Four legs hold a hot vacuum vessel in its cabinet, two upright below it and two level behind it. One design serves both places. Distances are from the steel pad on the vessel where the leg begins.

- The vessel's insulation ends at 33.
- A ceramic spacer, 28 across with a bore of 10.5, lies from 52 to 62. The carrying sheet follows, 1 thick at the front legs and 1.5 at the rear, with a slot of 16 × 10.5.
- The leg must not lift out of the sheet, yet must slide along the slot by about 1 mm as the vessel grows.
- Front legs bear 250 N lengthwise; rear legs 150 N across, at the sheet.
- The pad may reach 570 °C and is stainless steel.
- 1,200 a year.

The rear position decides the thickness. 150 N at 62.75 mm from the pad bends a 14 mm bar to 35 MPa at its root; a 10 mm bar would see 96 MPa, about where hot 304 yields. So the leg is 14 mm bright 304 bar, which can be welded to the pad and bears the heat.

The body is 52 long, which puts the spacer 19 mm outside the insulation. A spigot of 10 is turned on the end and passes through spacer and slot. Its shoulder rests on the ceramic.

The spigot is 12 long, while spacer and sheet take 11 in front and 11.5 behind. A washer and M6 bolt seat on the spigot's end, not on the sheet. The bolt can be tight and the leg still slides, with 1 or 0.5 mm of play. The thread is 13 deep, in a hole drilled 16 deep.

The model, in CadQuery:

```python
"""Leg. Its origin is on the spigot's shoulder, 52 from the pad, and z runs toward the pad."""

from math import radians, tan
import cadquery as cq

LEAD = 0.5
DRILL_POINT = tan(radians(20))  # height over radius of a point of 140 degrees
SHEET = 1
LEG_D = 14
LEG_L = 52
SPACER_H = 10
LEG_SPIGOT = 10
LEG_PLAY = 1
LEG_END = -SPACER_H - SHEET - LEG_PLAY
LEG_TAPPED, LEG_DRILLED = LEG_END + 13, LEG_END + 16


def drilled(d, mouth_at, depth_at):
    """A blind hole that ends in the drill's point."""
    r = d / 2
    return (
        cq.Workplane("XZ")
        .polyline([(0, mouth_at), (r, mouth_at), (r, depth_at), (0, depth_at + r * DRILL_POINT)])
        .close()
        .revolve(360, (0, 0, 0), (0, 1, 0))
    )


spigot = cq.Workplane("XY").circle(LEG_SPIGOT / 2).extrude(LEG_END).faces("<Z").chamfer(LEAD)
tapped = cq.Workplane("XY", origin=(0, 0, LEG_END)).circle(6 / 2).extrude(LEG_TAPPED - LEG_END)

result = (
    cq.Workplane("XY")
    .circle(LEG_D / 2)
    .extrude(LEG_L)
    .union(spigot)
    .cut(drilled(5, LEG_END, LEG_DRILLED))
    .cut(tapped)
)
```
